A vibraphone's sound pulses because a disc turns in the mouth of each resonator tube, closing and opening it. This disc serves the largest tubes, which are anodised gold and have a 58 mm bore. It is carried by a 6 mm shaft that crosses the tube 12 mm below its mouth. At the tube's centre the shaft has a flat, 2 mm above its axis and 55 mm long, with an M3 tapped hole. The bar above is arched on its underside, which can come as low as 24.2 mm over the mouth. The disc turns at up to 150 rpm, must touch neither tube nor bar, and should close most of the bore. Indoor use; 2,400 a year.

The disc has to close the bore yet swing freely, so I leave 3 mm all round: 52 mm diameter in a 58 mm bore. That covers (52/58)² = 80% of the opening.

It sits on the flat, not on the axis, so its far face is 3 mm off centre and its edge sweeps a radius of √(26² + 3²) = 26.2 mm. This leaves 2.8 mm to the tube wall. Upright, it leaves 10 mm to the lowest bar, which is 36.2 mm above the shaft.

The material is 1 mm 5052 aluminium sheet, which weighs under 6 g here and is easy for the shaft to turn. One 3.2 mm hole in the centre takes an M3 screw. A round blank with one round hole suits a simple stamping tool at 2,400 a year, and the gold anodising matches the tubes.

CAD program (FreeCAD, mm):

```python
"""Fan 60."""

import FreeCAD as App
import Part
from FreeCAD import Vector

TUBE_WALL = 1
FAN_T = 1
FAN_PLAY = 3


def fan_d(d):
    return d - 2 * (TUBE_WALL + FAN_PLAY)


d = 60
thickness = FAN_T

disc = Part.makeCylinder(fan_d(d) / 2, thickness)
bore = Part.makeCylinder(1.6, thickness + 2, Vector(0, 0, -1))

result = disc.cut(bore)
Part.show(result)
```
